The camera housing at the front of a quadcopter is open at the back, so its two side walls can spread or fold in a crash. A tie between them is wanted.

- Inner faces of the walls: 24 mm apart, parallel.
- An M2 x 8 cap screw comes through each wall on a common axis. Its head seats 2 mm outside the wall's inner face.
- A roof plate lies 4 mm above that axis. Camera wires pass beneath.
- The tie must hold the walls both ways, in pull and in push.
- The screws are undone when a housing is replaced, so the threads must last.
- 150 a year, used outdoors.

A round bar 24 mm long fills the gap, so it holds the walls apart as well as together. At 4 mm diameter it leaves 2 mm below the roof plate and 1 mm of metal around an M2 thread.

Each 8 mm screw loses 2 mm in the wall and enters the bar by 6 mm, three diameters. I tap 8 mm deep, which gives 2 mm to spare and leaves 8 mm solid in the middle.

Aluminium 6061-T6 holds a thread through repeated use, where a plastic tie would wear. The bar is cut from drawn stock, tapped at both ends and anodised. Countersunk holes help the small screws start, and 0.3 mm chamfers keep the ends from cutting the walls.

The model, in OpenSCAD:

```openscad
// Cross bar, drawn standing on end: its axis is z, from z = 0 to 24. In place it lies level between the walls.

$fn = 96;

M2 = 2;
POST_EDGE = 0.3;
NOSE_REAR_INSIDE = 12;
BAR_D = 4;
BAR_THREAD = 8;
d = BAR_D;
length = 2 * NOSE_REAR_INSIDE;
thread = M2;
depth = BAR_THREAD;

countersink = 0.1;
eps = 0.01;

// Round bar with both ends chamfered
module post() {
    rotate_extrude()
        polygon([
            [0, 0],
            [d / 2 - POST_EDGE, 0],
            [d / 2, POST_EDGE],
            [d / 2, length - POST_EDGE],
            [d / 2 - POST_EDGE, length],
            [0, length]
        ]);
}

// Blind hole down from z = 0, with a 90 degree countersink
module countersunk_hole() {
    rotate_extrude()
        polygon([
            [0, -depth],
            [thread / 2, -depth],
            [thread / 2, -countersink],
            [thread / 2 + countersink + eps, eps],
            [0, eps]
        ]);
}

difference() {
    post();
    translate([0, 0, length]) countersunk_hole();
    mirror([0, 0, 1]) countersunk_hole();
}
```
